We need a side support for a drone's nose camera; one stands on each side of it. The camera is 19 mm wide, weighs 6 g and has an M2 thread in each side. It is tilted by hand between level and 40 degrees and must then stay put through vibration and knocks.

Take the top face of the body's floor as datum. The floor is 3 mm thick. A roof, 2 mm thick, lies 35 mm above it, held by screwed pillars 15 mm further forward. Both have a slot 13.6 mm long and 2.7 mm wide with round ends, centred on the camera's pivot and 10.75 mm from the middle of the aircraft. The pivot is 15 mm up. No screws can be reached between support and floor once the camera is in. Quantity: 2,000 a year.

With no screws to hold it, the support has to be trapped between floor and roof. I make it a flat plate with a tab at each end, routed from 2.5 mm phenolic laminate with carbon cloth.

The tabs are 12 mm wide and as long as floor and roof are thick. Their square corners wedge in the slots' round ends, so there is no play fore and aft. The shoulders are 35.1 mm apart, 0.1 more than the gap, and the roof clamps them when it is screwed down. A 2.4 mm round relief beside each tab lets the shoulders seat, since a cutter can't leave a sharp inner corner.

A 2.2 mm hole takes the M2 pivot screw; tightening it grips the camera against the plate and holds the tilt. Two windows lighten the plate and leave a solid band round the pivot for the washer.

CAD program (CadQuery, mm):

```python
"""Camera plate. Drawn flat: x runs aft from the camera's pivot, y up from the bottom plate."""

import cadquery as cq

ARM_T, PLATE_T, TOP_T, CHEEK_T = 7, 3, 2, 2.5
POST_L = 50
BAY_H = 25
Z_BOTTOM = PLATE_T + POST_L
Z_ARM = Z_BOTTOM + PLATE_T
Z_MIDDLE = Z_ARM + ARM_T
Z_DECK = Z_MIDDLE + PLATE_T
Z_TOP = Z_DECK + BAY_H
NOSE_H = Z_TOP - Z_ARM
M2_CLEAR = 2.2
TAB_L = 12
RELIEF_D = 2.4
CHEEK_PROUD = 0.05  # each shoulder of a camera plate stands so far past the standoffs, so that the top plate clamps it
CAMERA_Z = 71
CHEEK_FRONT, CHEEK_BACK = 13, 14
CHEEK_WINDOWS = [[(-9, 3.5), (10, 3.5), (10, 11), (-9, 10)], [(-9, 22), (10, 24), (10, 31), (-9, 31)]]
WINDOW_R = 1.6

low, high = -CHEEK_PROUD, NOSE_H + CHEEK_PROUD
tab = TAB_L / 2
relief = tab + RELIEF_D / 2
shoulder = tab + RELIEF_D

# the round reliefs beside the tabs let the shoulders seat
plate = (
    cq.Workplane("XY")
    .moveTo(-CHEEK_FRONT, low)
    .lineTo(-shoulder, low)
    .threePointArc((-relief, low + RELIEF_D / 2), (-tab, low))
    .lineTo(-tab, -PLATE_T)
    .lineTo(tab, -PLATE_T)
    .lineTo(tab, low)
    .threePointArc((relief, low + RELIEF_D / 2), (shoulder, low))
    .lineTo(CHEEK_BACK, low)
    .lineTo(CHEEK_BACK, high)
    .lineTo(shoulder, high)
    .threePointArc((relief, high - RELIEF_D / 2), (tab, high))
    .lineTo(tab, NOSE_H + TOP_T)
    .lineTo(-tab, NOSE_H + TOP_T)
    .lineTo(-tab, high)
    .threePointArc((-relief, high - RELIEF_D / 2), (-shoulder, high))
    .lineTo(-CHEEK_FRONT, high)
    .close()
    .extrude(CHEEK_T)
    .edges("|Z and (<X or >X)")
    .fillet(1)
)

for window in CHEEK_WINDOWS:
    plate = plate.cut(cq.Workplane("XY").polyline(window).close().extrude(CHEEK_T).edges("|Z").fillet(WINDOW_R))

plate = plate.cut(cq.Workplane("XY").center(0, CAMERA_Z - Z_ARM).circle(M2_CLEAR / 2).extrude(CHEEK_T))

result = plate
```
